A servo turns a robot's waist through one pair of spur gears, and we need the small one. The large gear has 78 teeth of module 2, 20° pressure angle, 15 mm wide, and its axis is 99 mm away. Its teeth are cut 0.05 mm thin on the pitch circle, which gives half of the play.

From the motor's mounting face downwards: the 22 mm shaft, with a 6 mm key, runs from a shoulder at 8 mm to its end at 45, where there is an M6 thread. The large gear's teeth lie between 29 and 44 mm. Motor and pinion are lowered together through a 52 mm hole.

Torque is 4 N m in steady work and 10 at peak, at up to 3,000 rpm, in grease, reversing all day. Play must stay near 0.1 mm, as it shows at the tool. 300 a year.

The centre distance leaves 21 teeth. They are 46 mm over the tips, so the pinion passes the 52 mm hole.

Play is the hard part, because hardening after cutting would distort the teeth. I use 42CrMo4 that is sold at 30 HRC, turn it, broach the keyway, grind the bore, and hob last, on that bore. At 10 N m the tooth force is 10 / 0.021 = 480 N. Flank pressure is about 470 MPa, or 570 with a shock factor of 1.5, against some 700 that this steel endures.

The teeth are 18 mm wide, 1.5 more than the mating gear at each end, so axial errors cost no contact. A 35 mm hub, just under the root circle, reaches up to the shaft's shoulder and lets the hob run out. The whole is 37.5 mm long, 0.5 more than the shaft, so an end washer clamps the pinion and not the shaft.

The model, in CadQuery:

```python
"""Waist pinion. z = 0 is its lower, toothed end, 45.5 mm below the motor's mounting face, and z points up to the motor."""

import math
import cadquery as cq

SHAFT, KEY = 22, 6
MODULE = 2
PINION_TEETH = 21
BACKLASH = 0.1
PINION_WIDE, PINION_LONG, PINION_HUB = 18, 37.5, 35
PINION_KEYWAY = 13.8


def polar(r, angle):
    return r * math.cos(math.radians(angle)), r * math.sin(math.radians(angle))


def involute(teeth):
    """The outline of a spur gear with 20 degree teeth, one of them on +x."""
    pitch, angle = MODULE * teeth / 2, math.radians(20)
    base, root, tip = pitch * math.cos(angle), pitch - 1.25 * MODULE, pitch + MODULE
    roll = lambda r: math.tan(a := math.acos(min(base / r, 1))) - a
    half = lambda r: math.degrees((math.pi * MODULE - BACKLASH) / 4 / pitch + roll(pitch) - roll(r))
    radii = [root + (tip - root) * k / 5 for k in range(6)]
    step = 360 / teeth
    outline = cq.Workplane("XY").moveTo(*polar(root, -half(root)))
    for k in range(teeth):
        a = k * step
        outline = (
            outline
            .spline([polar(r, a - half(r)) for r in radii[1:]], includeCurrent=True)
            .threePointArc(polar(tip, a), polar(tip, a + half(tip)))
            .spline([polar(r, a + half(r)) for r in radii[-2::-1]], includeCurrent=True)
            .threePointArc(polar(root, a + step / 2), polar(root, a + step - half(root)))
        )
    return outline.close()


hub = (
    cq.Workplane("XZ")
    .polyline([
        (0, PINION_WIDE),
        (PINION_HUB / 2 + 0.8, PINION_WIDE),
        (PINION_HUB / 2, PINION_WIDE + 0.8),
        (PINION_HUB / 2, PINION_LONG - 1),
        (PINION_HUB / 2 - 1, PINION_LONG),
        (0, PINION_LONG),
    ])
    .close()
    .revolve(360, (0, 0, 0), (0, 1, 0))
)

bore = (
    cq.Workplane("XZ")
    .polyline([
        (0, 0),
        (SHAFT / 2 + 0.5, 0),
        (SHAFT / 2, 0.5),
        (SHAFT / 2, PINION_LONG - 0.5),
        (SHAFT / 2 + 0.5, PINION_LONG),
        (0, PINION_LONG),
    ])
    .close()
    .revolve(360, (0, 0, 0), (0, 1, 0))
)

keyway = cq.Workplane("XY").box(PINION_KEYWAY, KEY, PINION_LONG, centered=(False, True, False))  # DIN 6885

pinion = involute(PINION_TEETH).extrude(PINION_WIDE).union(hub).cut(bore).cut(keyway)

result = pinion
```
